- Holds a rescue airbag pack on the right flank of a robotic fish and passes its lift to the frame.
- Datum: hull axis; x from the nose, y right, z up.
- Frame rail: flat top at z = 136 mm, 44 mm wide, with M6 threads on its centre line at x = 364 and 416 mm.
- Pack: its base plane lies 114 mm from the axis and faces outward, 50 degrees from upright. Four M4 threads at x = 364 and 416 mm, 36 mm each side of the base's middle.
- A housing tube of 108 mm radius lies under the pack. A rib starts at x = 438 mm.
- The full bag lifts 150 N, acting at x = 355 mm, y = 103 mm.
- Sea water, years of waiting, one sudden load.
- Five a year are needed.

Two flat seats 50 degrees apart call for one sheet with one bend. I use 5052-H32, which bends without cracking and resists sea water, and hard anodise it.

The load is 150 N at 103 mm, so 15.5 N m reaches the rail screws. With a 72 mm width less two 6.6 mm holes, 5 mm sheet sees 15,500 / 245 = 63 MPa. The lift acts 35 mm ahead of the sheet's middle, which adds about 11 MPa in shear. A sudden load can double both, to 126 and 22 MPa, or 132 MPa combined. That is still under the yield of about 160, but only by a factor of 1.2. The inside bend radius is 6.5 mm.

Thickness is limited on the other side: the sheet's underside is 109 mm from the axis, which leaves 1 mm over the tube. One degree too much bend would bring the sheet 1.5 mm inward where it passes the tube, 87 mm from the bend, and it would rub there. So the bend must be held to 50 degrees, +0 and -1, and checked before anodising. The M4 heads sit under the sheet, but 36 mm from its middle the tube has curved away and they clear it. The upper leg covers the rail's full width, so its far edge bears when the bag pulls.

CAD program (CadQuery, mm):

```python
"""Airbag bracket."""

import math
import cadquery as cq

SIDES = (-1, 1)
CLEAR = {3: 3.4, 4: 4.5, 5: 5.5, 6: 6.6}
RAIL_Z = 130
RAIL_T = 6
RAIL_W = 44
RAIL_TOP = RAIL_Z + RAIL_T
AIRBAG = (156, 86, 40)
BAG_X = 355
BAG_LEAN = 50
BAG_SEAT = 114
BAG_BRACKET, BAG_RAIL_X, BAG_SCREW_Y = (354, 426), (364, 416), 36
BAG_SHEET_T, BAG_BEND_R = 5, 6.5  # the bracket carries the full bag's lift to the top rail


lean = math.radians(BAG_LEAN)
BAG = cq.Plane(origin=(BAG_X, 0, 0), xDir=(1, 0, 0), normal=(0, math.sin(lean), math.cos(lean)))
BAG_SCREWS = [(x - BAG_X, s * BAG_SCREW_Y) for x in BAG_RAIL_X for s in SIDES]


def bag_bracket_line(level, seat):
    """One face of the sheet, as (y, z): its edge on the rail, the bend, and its edge under the airbag."""
    end = AIRBAG[1] / 2
    return [
        (-RAIL_W / 2, level),
        ((seat - level * math.cos(lean)) / math.sin(lean), level),
        BAG.toWorldCoords((0, end, seat)).toTuple()[1:],
    ]


inside = bag_bracket_line(RAIL_TOP, BAG_SEAT - BAG_SHEET_T)
outside = bag_bracket_line(RAIL_TOP + BAG_SHEET_T, BAG_SEAT)
middle = sum(BAG_BRACKET) / 2

bracket = (
    cq.Workplane("YZ", origin=(BAG_BRACKET[0], 0, 0))
    .polyline(inside + outside[::-1])
    .close()
    .extrude(BAG_BRACKET[1] - BAG_BRACKET[0])
    .edges(cq.selectors.NearestToPointSelector((middle, *inside[1])))
    .fillet(BAG_BEND_R)
    .edges(cq.selectors.NearestToPointSelector((middle, *outside[1])))
    .fillet(BAG_BEND_R + BAG_SHEET_T)
)

rail_holes = (
    cq.Workplane("XY", origin=(0, 0, RAIL_TOP))
    .pushPoints([(x, 0) for x in BAG_RAIL_X])
    .circle(CLEAR[6] / 2)
    .extrude(BAG_SHEET_T)
)
bag_holes = (
    cq.Workplane(BAG)
    .workplane(offset=BAG_SEAT)
    .pushPoints(BAG_SCREWS)
    .circle(CLEAR[4] / 2)
    .extrude(-BAG_SHEET_T)
)

result = bracket.cut(rail_holes).cut(bag_holes)
```
